Job: the axle of a locket hinge, fitted last and meant to stay in for good. It runs through three tubes in line, each bored 1.25 mm. From one outer end face, taken as zero, they run 0 to 5, 5.05 to 12.55 and 12.6 to 17.6 mm. The end faces are 1.65 mm across.

The middle tube belongs to the lid. When someone leans on the open lid it pushes the pin sideways with 18 N, and the outer tubes push back. The case is already gilded when the pin goes in, so no heat. A compass needle turns on a point about 9 mm away. The ends show and rub on cloth. 300 a year.

The needle rules out steel, so this is phosphor bronze wire, ductile enough to rivet cold. It is cut with spare length, gilded without a nickel layer that the riveting would crack, pushed through and headed at both ends.

Bending sets the diameter. With the load spread along the tubes, each half carries 9 N over a lever of 4.4 mm, or 40 N·mm. At 1.2 mm that is 40 / 0.170 = 235 MPa, against a yield of about 350. A 1.0 mm pin would see 405 MPa and stay bent. In the 1.25 mm bores 0.05 mm of play is left.

The shank is 17.6 mm between heads. The heads are 1.6 mm across, just inside the 1.65 mm end faces, and 0.4 mm high with a 0.3 mm rounding so that they don't snag.

CAD program (FreeCAD, mm):

```python
"""Hinge pin, along z. z = 0 is the middle of its length; the outer end faces of the tubes lie at z = -8.8 and 8.8."""

import FreeCAD as App
import Part
from FreeCAD import Vector

MIDDLE_L = 7.5
END_L = 5
PIN_D, PIN_HEAD_D, PIN_HEAD_H, PIN_HEAD_R = 1.2, 1.6, 0.4, 0.3
END_PLAY = 0.05
HINGE_L = MIDDLE_L + 2 * (END_PLAY + END_L)

# riveted head
head = Part.makeCylinder(PIN_HEAD_D / 2, PIN_HEAD_H, Vector(0, 0, HINGE_L / 2))
top_edges = [e for e in head.Edges if e.CenterOfMass.z > HINGE_L / 2 + 0.9 * PIN_HEAD_H]
head = head.makeFillet(PIN_HEAD_R, top_edges)

pin = Part.makeCylinder(PIN_D / 2, HINGE_L, Vector(0, 0, -HINGE_L / 2))
pin = pin.multiFuse([head, head.mirror(Vector(0, 0, 0), Vector(0, 0, 1))]).removeSplitter()

result = pin
Part.show(result)
```
